Design the open-topped upper body of a robot vacuum's docking station. It carries two lift-out water tanks and keeps spills away from the mains parts below.

Datum: centre line (x), the tower's front face (y), the body's underside (z), in mm.

- Outline continues the tower: 336 × 250, the sides closing in evenly to 332 at the back, corners R44 in front and R20 behind, flush within 1. Top at z 185.
- Tanks: x −160 to −13 and −3 to 160, y 8.5 to 174, tapering to 1.4 less on every side at their undersides, z 11; 8 kg of water together.
- Tank ports: (140, 152), (−40, 152), (−136, 152), each with a lip seal 28.4 across and 6 high. Hoses hang below; a drain hose ends at (−24, 166). It and the hose at (−40, 152) take 9 mm spigots, the other two 6 mm.
- Pillars below take 3.5 mm screws at (±134, 56), (±147, 212).
- Top cover: 2.9 mm screws at (±90, 214), seat z 175.
- Upright partition, 3 thick: y 183 to 186.
- Sensor leads pass down near (0, 230).
- Status light: 20.4 × 4.2 in the front, z 12.6.
- 50,000 a year.

The tanks' 8 kg and the spills both land on the deck, so I make deck and walls one ABS moulding, 3 mm thick, with no joint to leak. It is pulled along its height with 0.5 degree of draft. Only the light's slot needs a side core.

Six lines of ribs carry the tanks: 8 mm high above the deck, where they also hold the tanks at their height, and 5.5 mm deep below it.

Each port gets a ring round its seal and a spigot underneath for its hose. A further spigot drains the well.

A dam 20 mm high crosses the deck just behind the partition. Leads go down behind it through a chimney 24 mm high with a 10 mm bore, so water in the well doesn't find the hole. Rims 7.5 mm high surround the two front screws, which lie inside the well. The tanks leave them no room to match the dam: a spill that outruns the drain tops them once some 0.4 L stands in the well, and could then seep past bare screws to the mains parts. So once the screws are in, both rims, 8.4 mm across, are filled to the brim with silicone sealant over the screw heads. It is a neutral-curing kind, which doesn't corrode the screws, and is wiped level, for the tanks stand only 0.5 mm above the rims. With the tanks in place, the dam too is topped at some 0.5 L, and the two rear screws behind it have no rims: their heads are covered with the same sealant. The light's slot starts as low as the rims end, 7.5 mm above the deck, so the light is glued in all round. The lowest way down to the mains parts is then the chimney's mouth, which water reaches at some 1 L. Whoever takes the body off the tower digs the sealant out first, and must renew it afterwards.

Two hollow pillars rise to the top cover's screws. They are cored from below to keep their walls thin.

The part in CadQuery (millimetres):

```python
"""Upper housing, drawn where it stands in the station: the brief's datum lies at y 60, z 269."""

import math
import cadquery as cq

WALL = 2.2
BIG_WALL = 3
DRAFT, STEEP = 1, 0.5  # degrees: usual, and on deep walls
PILOT = {2.2: 1.8, 2.9: 2.3, 3.5: 2.8}
CLEAR = {2.2: 2.5, 2.9: 3.2, 3.5: 3.9}
SIDES = (1, -1)  # +x, then -x
TOWER_W, TOWER_H, TOWER_FRONT_Y, TOWER_R = 336, 454, 60, 44
TOWER_REAR_Y, TOWER_REAR_R = 310, 20
TOWER_SEAM_Z = 269
SIDE_Y = TOWER_FRONT_Y + TOWER_R
LIGHT_W, LIGHT_H, LIGHT_Z = 20.4, 4.2, 281.6
HOUSING_SCREWS = [(s * x, y) for x, y in ((134, 116), (147, 272)) for s in SIDES]
CLEAN_PORT, DIRTY_PORTS, PORT_D = (140, 212), [(-40, 212), (-136, 212)], 21.4
CLEAN_TANK_X, DIRTY_TANK_X, BIG_TANK_Y = (-3, 160), (-160, -13), (68.5, 234)
BIG_TANK_Z0 = 280
DAM_H = 20
WELL_DRAIN_AT = (-24, 226)
LEAD_CHIMNEY_AT = (0, 290)
TANK_WALL_Y = 243
TANK_WALL_GROOVES = (-150, 30, 150)
TOP_SCREWS = [(s * 90, 274) for s in SIDES]


def discs(d, places, start, end, draft=DRAFT):
    """Round pegs that have the diameter at start and narrow toward end by the draft."""
    return cq.Workplane(origin=(0, 0, start)).pushPoints(places).circle(d / 2).extrude(end - start, taper=draft)


def rings(outer, inner, places, start, end):
    return discs(outer, places, start, end).cut(discs(inner, places, start, end, -DRAFT))


OUT = 400  # beyond every wall of the station
FLOOR_TOP_Z = TOWER_SEAM_Z + BIG_WALL  # the tank deck


def tower_plan(inset=0):
    """The tower from above. Its sides close in toward the rear by 0.55 degree each, as they do below this part."""
    taper = math.tan(math.radians(STEEP + 0.05))
    front, rear = TOWER_FRONT_Y + inset, TOWER_REAR_Y - inset
    half_front, half_rear = (TOWER_W / 2 - inset - (y - SIDE_Y) * taper for y in (front, rear))
    points = [(-half_front, front), (half_front, front), (half_rear, rear), (-half_rear, rear)]
    return (
        cq.Sketch()
        .polygon(points + points[:1])
        .vertices("<Y")
        .fillet(TOWER_R - inset)
        .reset()
        .vertices(">Y")
        .fillet(TOWER_REAR_R - inset)
        .reset()
    )


SUMP_PIPE_D = 9
PORTS = [CLEAN_PORT, *DIRTY_PORTS]
SEAL_D, SEAL_H, TOP_PILLAR_Z, DECK_RIBS = PORT_D + 7, 6, TOWER_H - 10, (-112, -72, 14, 46, 78, 112)

dam, wide_spigots, chimney = TANK_WALL_Y + BIG_WALL + 0.2, [DIRTY_PORTS[0], WELL_DRAIN_AT], FLOOR_TOP_Z + DAM_H + 4
pilot_end = TOP_PILLAR_Z - 3.3 * 2.9
top = cq.Workplane(origin=(0, 0, TOWER_H))
deck = cq.Workplane(origin=(0, 0, FLOOR_TOP_Z))
seam = cq.Workplane(origin=(0, 0, TOWER_SEAM_Z))

body = top.placeSketch(tower_plan(-0.8)).extrude(TOWER_SEAM_Z - TOWER_H, taper=STEEP)
body = body.cut(top.placeSketch(tower_plan(BIG_WALL - 0.8)).extrude(FLOOR_TOP_Z - TOWER_H, taper=STEEP))

body = body.union(rings(SEAL_D + 4, SEAL_D, PORTS, FLOOR_TOP_Z, FLOOR_TOP_Z + SEAL_H))
body = body.union(discs(SUMP_PIPE_D, wide_spigots, TOWER_SEAM_Z, TOWER_SEAM_Z - 10))
body = body.union(discs(6, PORTS[::2], TOWER_SEAM_Z, TOWER_SEAM_Z - 10))
body = body.union(
    seam.pushPoints([(x, (73 + 302) / 2) for x in DECK_RIBS]).slot2D(302 - 73 + 1.8, 1.8, 90).extrude(-5.5, taper=DRAFT)
)
# the dam's ends stand inside the tower's side walls
body = body.union(deck.center(0, dam + WALL / 2).rect(328, WALL).extrude(DAM_H, taper=STEEP))
body = body.union(discs(14, [LEAD_CHIMNEY_AT], FLOOR_TOP_Z, chimney, STEEP))
body = body.union(rings(12, 8.4, HOUSING_SCREWS[:2], FLOOR_TOP_Z, BIG_TANK_Z0 - 0.5))  # filled with sealant over the screws' heads
body = body.union(discs(11.4, TOP_SCREWS, TOP_PILLAR_Z, FLOOR_TOP_Z, -STEEP))
body = body.cut(discs(PILOT[2.9], TOP_SCREWS, TOP_PILLAR_Z, pilot_end, STEEP))
body = body.union(
    deck.pushPoints([(x, (74 + 230) / 2) for x in DECK_RIBS])
    .rect(1.8, 230 - 74)
    .extrude(BIG_TANK_Z0 - FLOOR_TOP_Z, taper=DRAFT)
)  # with those below, they bear 8 kg of water
body = body.union(
    deck.pushPoints([(x, TANK_WALL_Y - 1.1) for x in TANK_WALL_GROOVES]).rect(12, 1.8).extrude(6, taper=DRAFT)
)
for x0, x1 in (CLEAN_TANK_X, DIRTY_TANK_X):
    body = body.union(
        deck.center((x0 + x1) / 2, BIG_TANK_Y[1] + 0.4)
        .rect(x1 - x0 - 90, 2)
        .extrude(BIG_TANK_Z0 + 14 - FLOOR_TOP_Z, taper=DRAFT)
    )

body = body.cut(discs(6, wide_spigots, FLOOR_TOP_Z, TOWER_SEAM_Z - 10))
body = body.cut(discs(3.6, PORTS[::2], FLOOR_TOP_Z, TOWER_SEAM_Z - 10))
body = body.cut(discs(CLEAR[3.5], HOUSING_SCREWS, FLOOR_TOP_Z, TOWER_SEAM_Z, 0))
body = body.cut(discs(10, [LEAD_CHIMNEY_AT], TOWER_SEAM_Z, chimney, STEEP))
# the tall pillars are hollow from below
body = body.cut(discs(11.4 - 2 * 2.5, TOP_SCREWS, pilot_end - 2.5, TOWER_SEAM_Z, -STEEP))

# the light is glued in all round, for water can stand this high
light_hole = cq.Workplane("XZ", origin=(0, TOWER_FRONT_Y + 4.2, LIGHT_Z)).slot2D(LIGHT_W, LIGHT_H).extrude(OUT)
result = body.cut(light_hole)
```
